One driven shaft turns both tracks of a stair-climbing cart, and this is the half that carries the gear wheel. Measured outward from the cart's middle, it fits these neighbours:

- a keyed coupling sleeve, 20 mm bore, which ends at 96 mm; the shaft may enter it from 61 mm;
- a ball bearing, 25 mm bore, at 103 to 115 mm;
- a gear wheel, 25.03 mm bore, 8 mm key, at 115 to 147 mm;
- a belt pulley, 20 mm bore, 6 mm key, at 171 to 209 mm;
- a ball bearing, 17 mm bore, at 217 to 227 mm, with a 0.5 mm shim on each side; a spacer fills the rest of the gap to the pulley.

At peak the wheel brings 140 N m and a tooth force of 4.8 kN; the pulley pulls 1.8 kN, and half the torque goes on through the sleeve. Bearings, gear wheel and pulley must slide on from the outer end. 600 a year.

Because bearings, gear wheel and pulley come on from the outer end, the diameters fall in that direction from a collar: 28, 25, 20 and 17 mm. The 28 mm collar, from 96.5 to 103 mm, is the shoulder for the large bearing. Inside it, a 20 mm spigot 35 mm long enters the sleeve.

A critical section is the step from 25 to 20 mm, at 171 mm. Between the two bearings, the tooth force gives 52 N m there and the belt 32 N m. Added at worst, that is 84 N m on 785 mm³, or 107 MPa. With torque, keyways and reversing loads on top, I choose 42CrMo4, quenched and tempered. Left sharp, the inside corner of this step would start a fatigue crack, so I give it a radius of 0.4 mm, which the 0.5 mm chamfer in the pulley's bore clears. The notch still raises the bending stress about 2.3 times, to 246 MPa, against some 500 MPa that the steel bears in reversed bending.

The shaft is turned from bright bar and three closed keyways are milled on one side: for sleeve, wheel and pulley. Circlip grooves at 147 and 227.5 mm hold the gear wheel and the outer bearing, so the shaft needs no thread. Bearing seats are 0.01 mm over size for a light press fit.

CAD program (build123d, mm):

```python
"""Far stub shaft."""

from functools import cache
from build123d import *

SIDES = (-1, 1)  # near, far; widths named *_y are measured from the middle of the cart
track_y, belt_w = 190, 38
square_40 = (40, 40, 2)
beam_out = track_y + square_40[0] / 2
plate_t = 5
bearing_plate_t = 12
shaft_bearing = (17, 35, 10)
gear_bearing = (25, 47, 12)
shaft_grip = 0.01
pulley_bore = 20
pulley_step_r = 0.4  # in the corner that the pulley bears against, for fatigue; the chamfer of 0.5 in its bore clears it
shaft_end_y = 230
shaft_shim_t = 0.5
shaft_d, near_shaft_d = 28, 25  # two stubs, each turned from one bar
shaft_tube_y = 61
shaft_tube_l = 70
bearing_y = beam_out + plate_t + bearing_plate_t - shaft_bearing[2]
shaft_clip, gear_clip = (16.2, 1), (23.9, 1.2)  # groove and thickness, DIN 471
pulley_key = (6, 6, 28)
gear_key = (8, 7, 28)
gear_w = 28
gear_hub = (31, 4)
motor_plate_y = 103
gear_y = motor_plate_y + gear_bearing[2] + gear_hub[1]
gear_key_y = gear_y + (gear_w - gear_hub[1]) / 2


def outline(*corners):
    """A face through corners (x, y), or (x, y, radius) where it is rounded."""
    face = Face(Wire.make_polygon([c[:2] for c in corners]))
    face = face if face.normal_at().Z > 0 else -face
    for x, y, r in (c for c in corners if len(c) > 2):
        face = face.fillet_2d(r, [face.vertices().sort_by_distance((x, y, 0))[0]])
    return face


def turn(*profile, mode=Mode.ADD):
    """A solid of revolution about z through corners (radius, z)."""
    revolve(Plane.XZ * outline(*profile), Axis.Z, mode=mode)


def key_floor(d, key):
    return d / 2 - {5: 3, 6: 3.5, 8: 4}[key[0]]


def key_seat(d, key, z):
    """A shaft's keyway, DIN 6885 A, toward +x."""
    with BuildSketch(Plane.YZ.offset(key_floor(d, key))) as seat:
        with Locations((0, z)):
            SlotOverall(key[2], key[0], rotation=90)
    extrude(seat.sketch, d, mode=Mode.SUBTRACT)


pulley_y, shaft_clip_y = track_y - belt_w / 2, bearing_y + shaft_bearing[2] + shaft_shim_t
gear_clip_y = gear_y + gear_w
coupling_keys_y = {s: shaft_tube_y + s * shaft_tube_l / 4 for s in SIDES}


def stub_shaft(side):
    """One end of the drive shaft; z is measured from the middle of the cart."""
    r1, r2, r3, clip_y = (shaft_bearing[0] + shaft_grip) / 2, pulley_bore / 2 - 0.01, (gear_bearing[0] + shaft_grip if side > 0 else near_shaft_d) / 2, shaft_clip_y
    tip = side * shaft_tube_y + 0.5
    shoulder = tip + shaft_tube_l / 2
    steps = [(0, shaft_end_y), (r1 - 0.5, shaft_end_y), (r1, shaft_end_y - 0.5), (r1, clip_y + 1.1), (shaft_clip[0] / 2, clip_y + 1.1), (shaft_clip[0] / 2, clip_y), (r1, clip_y),
             (r1, pulley_y + belt_w - 0.5), (r2 - 0.5, pulley_y + belt_w - 0.5), (r2, pulley_y + belt_w - 1), (r2, pulley_y, pulley_step_r), (r3 - 0.5, pulley_y), (r3, pulley_y - 0.5)]
    if side > 0:
        steps += [(r3, gear_clip_y + 1.3), (gear_clip[0] / 2, gear_clip_y + 1.3), (gear_clip[0] / 2, gear_clip_y), (r3, gear_clip_y), (r3, motor_plate_y), (shaft_d / 2, motor_plate_y)]
    steps += [(steps[-1][0], shoulder), (r2, shoulder), (r2, tip + 1), (r2 - 1, tip), (0, tip)]
    with BuildPart() as part:
        turn(*[(r, side * y, *rounding) for r, y, *rounding in steps])
        for z in (side * track_y, coupling_keys_y[side]):
            key_seat(pulley_bore, pulley_key, z)
        if side > 0:
            key_seat(gear_bearing[0], gear_key, gear_key_y)
    return part.part


@cache
def make_far_stub_shaft():
    return stub_shaft(1)


result = make_far_stub_shaft()
```
